Each air cylinder of a force-feedback glove has two equal ports, but uses only one. This part closes the other, and gives a slack safety cord something to be tied to.

- Port: a 2.05 mm hole through a wall 1.9 mm thick, into a chamber at 6.9 bar that also holds fine wires.
- Around the hole is a flat seat. On one side a wall rises from it, 1.225 mm from the hole's axis and up to 0.7 mm high.
- Cord: 1 mm thick, knotted round the part. It must not slip off, nor rub on the wall.
- It may stand out by 3.5 mm at most, as the next finger's cylinder moves alongside.
- The seal must last the cylinder's life.
- Needed: 100 a year.

Plug and bollard share one axis, so a single turned pin does both jobs. Stainless 303 machines well and needs no coating.

The solid spigot is 2 mm in diameter and 2 mm long. It fills the wall and barely enters the chamber, so it leaves the wires alone. Air pushes on it with only 0.69 MPa × 3.3 mm² = 2.3 N, so epoxy on the spigot and under the flange both holds and seals it. A small lead-in helps it start in the hole.

The flange is 2.4 mm across, the most that fits beside the wall. Its thickness of 0.7 mm equals the wall's height, so the cord's groove begins level with its top.

The neck is 1.5 mm in diameter and 1.3 mm long, which gives the 1 mm cord a little room. A 3.2 mm head keeps the knot on, with its outer edge chamfered. In all the peg stands out by 2.6 mm.

The model, in build123d:

```python
"""Cord peg. Plugs the spare port, and takes the cord's knot."""

from build123d import *

LEAD_IN = 0.2
PORT_KEY = 1.2
FITTING_D = 2
FITTING_IN = 2
PEG_HEAD, PEG_NECK, PEG_FLANGE, PEG_GAP, PEG_TOP = 3.2, 1.5, 0.7, 1.3, 0.6  # the cord is a slack lanyard and no stop


def half_section(points, plane=Plane.XZ):
    """The half section (radius, z) of a turned piece."""
    with BuildSketch(plane) as section:
        with BuildLine():
            Polyline(*points, close=True)
        make_face()
    return section.sketch


FITTING = [(FITTING_D - 2 * LEAD_IN, -FITTING_IN), (FITTING_D, LEAD_IN - FITTING_IN), (FITTING_D, 0)]  # diameter, along
PEG_L = PEG_FLANGE + PEG_GAP + PEG_TOP

steps = [(2 * PORT_KEY, 0, PEG_FLANGE), (PEG_NECK, PEG_FLANGE, PEG_L - PEG_TOP), (PEG_HEAD, PEG_L - PEG_TOP, PEG_L)]
with BuildPart() as peg:
    revolve(half_section([(0, -FITTING_IN), *[(d / 2, z) for d, z in FITTING], *[(d / 2, z) for d, *ends in steps for z in ends], (0, PEG_L)]), Axis.Z)
    chamfer(peg.edges().filter_by(GeomType.CIRCLE).sort_by(Axis.Z)[-1], LEAD_IN)

result = peg.part
```
